A brushless motor's steel rotor ring must be joined to its shaft. Origin: the ring's top face on the axis, z up.

- The ring is 25.7 mm inside and 27.7 mm outside.
- Fourteen magnets, 4 mm wide, are glued evenly inside it, with their tops at z = -1.5. They need to be spaced during gluing.
- The shaft's seat is 3.02 mm. A 3.9 mm collar below it has its top at z = 1.2. A flat, 3.2 mm long, faces +x at z = 3.1.
- The shaft ends at z = 18.4, and a propeller adapter needs 10 mm of it.
- Fixed windings reach z = 0.7, out to radius 10 mm, and their steel core z = -0.8, out to radius 11 mm. They need cooling air.
- Torque is 0.11 N m. The rotor turns at 11,100 rpm and is balanced to G6.3, so the piece should add little unbalance.
- Output: 2,000 a year.

Running true at 11,100 rpm decides the process. Spigot and shaft bore are turned in one chucking from 6061-T6; holes and notches follow on the mill, then anodising with spigot and bore masked. A 0.01 mm coat would close the bore by about as much, half of its 0.02 mm press.

The spigot is 25.74 mm, a 0.04 mm press in the ring. Below it, a slightly smaller rim has fourteen notches, 4.1 mm wide, which hold each 4 mm magnet within 0.05 mm of its place.

The 3.00 mm bore is pressed on the shaft down to the collar. An M2 set screw bears on the flat, so torque does not rest on the press alone. Its open bore removes metal on one side; a blind hole, 3.5 mm across and 1.6 mm deep, offsets that on the other.

The ceiling at z = 1.2 clears the windings by 0.5 mm. Four 6.5 mm vents let air through. The hub ends at z = 6.5, which leaves 11.9 mm of shaft.

CAD program (CadQuery, mm):

```python
"""Rotor cap. z = 0 is the shoulder that seats on the rotor ring."""

import math
import cadquery as cq

MOTOR_D = 27.7
RING_Z = 4.6
RING_H = 15.7
RING_BORE = 25.7
CAP_BAND, CAP_H, CAP_TOP_D, CAP_HUB_D, CAP_HUB_H, VENT_D, VENT_R = 1.4, 5, 18, 8.5, 1.5, 6.5, 8
SHAFT_D = 3
TUBE_TOP = 21
MAGNETS = 14
CAP_SPIGOT_H = 1.5
CAP_ROOM_D = 23.4
CAP_PRESS = 0.04
LEAD_IN = 0.3
NOTCH_W, NOTCH_H = 4.1, 1.5  # the spigot's notches space the magnets
COLLAR_H = 0.5
SET_SCREW_Z = 3.1
SET_SINK_D = 2.4
SET_SINK_R = 7
BALANCE_D, BALANCE_R, BALANCE_DEPTH = 3.5, 8.5, 1.6  # blind hole inside the cap, which offsets the set screw's open bore
CAP_Z = RING_Z + RING_H
CAP_CEILING, CAP_TOP = TUBE_TOP + COLLAR_H - CAP_Z, CAP_H + CAP_HUB_H


def polar(radius, angle):
    return (radius * math.cos(math.radians(angle)), radius * math.sin(math.radians(angle)))


CAP_VENTS = [polar(VENT_R, a) for a in range(45, 360, 90)]

bore, spigot, room, end = SHAFT_D / 2, (RING_BORE + CAP_PRESS) / 2, CAP_ROOM_D / 2, -CAP_SPIGOT_H - NOTCH_H
mouth, pilot = bore + LEAD_IN * math.tan(math.radians(30)), spigot - LEAD_IN / 2
cap = (
    cq.Workplane("XZ")
    .polyline([
        (bore, CAP_CEILING + LEAD_IN), (mouth, CAP_CEILING), (room, CAP_CEILING), (room, end), (pilot, end), (pilot, -CAP_SPIGOT_H),
        (spigot, LEAD_IN - CAP_SPIGOT_H), (spigot, 0), (MOTOR_D / 2, 0), (MOTOR_D / 2, CAP_BAND), (CAP_TOP_D / 2, CAP_H),
        (CAP_HUB_D / 2, CAP_H), (CAP_HUB_D / 2, CAP_TOP - LEAD_IN), (CAP_HUB_D / 2 - LEAD_IN, CAP_TOP), (bore, CAP_TOP),
    ])
    .close()
    .revolve(360, (0, 0, 0), (0, 1, 0))
)
notches = (
    cq.Workplane("XY")
    .workplane(offset=end)
    .polarArray(room, 0, 360, MAGNETS)
    .rect(NOTCH_W, NOTCH_W)
    .extrude(NOTCH_H)
)
vents = (
    cq.Workplane("XY")
    .workplane(offset=end)
    .pushPoints(CAP_VENTS)
    .circle(VENT_D / 2)
    .extrude(CAP_TOP - end)
)
cap = cap.cut(notches).cut(vents)
for start, d in ((0, 2), (SET_SINK_R, SET_SINK_D)):
    cap = cap.cut(cq.Workplane("YZ").workplane(offset=start).center(0, SET_SCREW_Z).circle(d / 2).extrude(MOTOR_D))
balance = (
    cq.Workplane("XY")
    .workplane(offset=CAP_CEILING)
    .center(-BALANCE_R, 0)
    .circle(BALANCE_D / 2)
    .extrude(BALANCE_DEPTH)
)

result = cap.cut(balance)
```
